Each front rotor of a drone needs a fixed tower that guides its 5 mm shaft and also holds the motor's stator, with 300 towers made a year. Taking the motor mount's top face as zero, the mount offers a 12 mm bore 5.1 mm deep, the stator (12 mm bore) hangs below it from -5.1 to -11.1 mm, the propeller's 15 mm flange turns 12.4 mm above, the bell's hub turns at -10.45 mm, and a collar with a 15.5 mm bore lies round the foot. The shaft runs in two 5 x 10 x 4 ball bearings with flanges 11.6 mm across and 0.8 mm thick; thrust reaches 13 N and motor torque 0.3 N m, outdoors.

Everything here is round and on one axis, so I turn it from 6061 bar and anodise it, with the bearing seats masked.

The bore is 9.99 mm right through, so both seats are cut in line. The bearings go in from the two ends and rest on their flanges. A recess at the top, 11.8 mm wide and 0.8 mm deep, sinks the upper flange flush. That puts the bearings' middles 18.3 mm apart, nearly the most that the 21.5 mm length allows.

Outside, a 15 mm shoulder sits on the mount and sets the height. Below it 12.04 mm presses into the mount. The spigot then drops to 11.96 mm, which leaves a film of glue for the stator.

The glue covers about 4.1 mm of length. Torque of 0.3 N m is 50 N at that radius, spread over 155 mm², or 0.3 MPa.

CAD program (FreeCAD, mm):

```python
"""Front mast."""

import FreeCAD as App
import Part
from FreeCAD import Vector

STACK_TOP = -5.1
SPIGOT_END, SPIGOT_PRESS, SPIGOT_GLUE = -9.5, 12.04, 11.96
BEARING_LIP = 0.8
BEARING_SEAT = 9.99
LEAD_IN = 0.3
MAST_D = 15
MAST_RECESS = 11.8
FRONT_MAST = 12


def turned_part(profile, inside=()):
    """A piece revolved about z from its (radius, z) corners."""
    points = [Vector(r, 0, z) for r, z in [*profile, *inside]]
    face = Part.Face(Part.makePolygon(points + points[:1]))
    return face.revolve(Vector(0, 0, 0), Vector(0, 0, 1), 360)


def mast_profile(height, shoulder=0):
    """Its outside from the spigot up, and its inside from the top down."""
    r, bore, seat = MAST_D / 2, BEARING_SEAT / 2, height - BEARING_LIP
    outside = [(SPIGOT_GLUE / 2 - LEAD_IN, SPIGOT_END), (SPIGOT_GLUE / 2, SPIGOT_END + LEAD_IN), (SPIGOT_GLUE / 2, STACK_TOP + 0.1),
               (SPIGOT_PRESS / 2, STACK_TOP + 0.4), (SPIGOT_PRESS / 2, shoulder), (r, shoulder), (r, height - 0.2), (r - 0.2, height)]
    inside = [(MAST_RECESS / 2, height), (MAST_RECESS / 2, seat), (bore + LEAD_IN, seat), (bore, seat - LEAD_IN), (bore, SPIGOT_END + LEAD_IN), (bore + LEAD_IN, SPIGOT_END)]
    return outside, inside


result = turned_part(*mast_profile(FRONT_MAST))
Part.show(result)
```
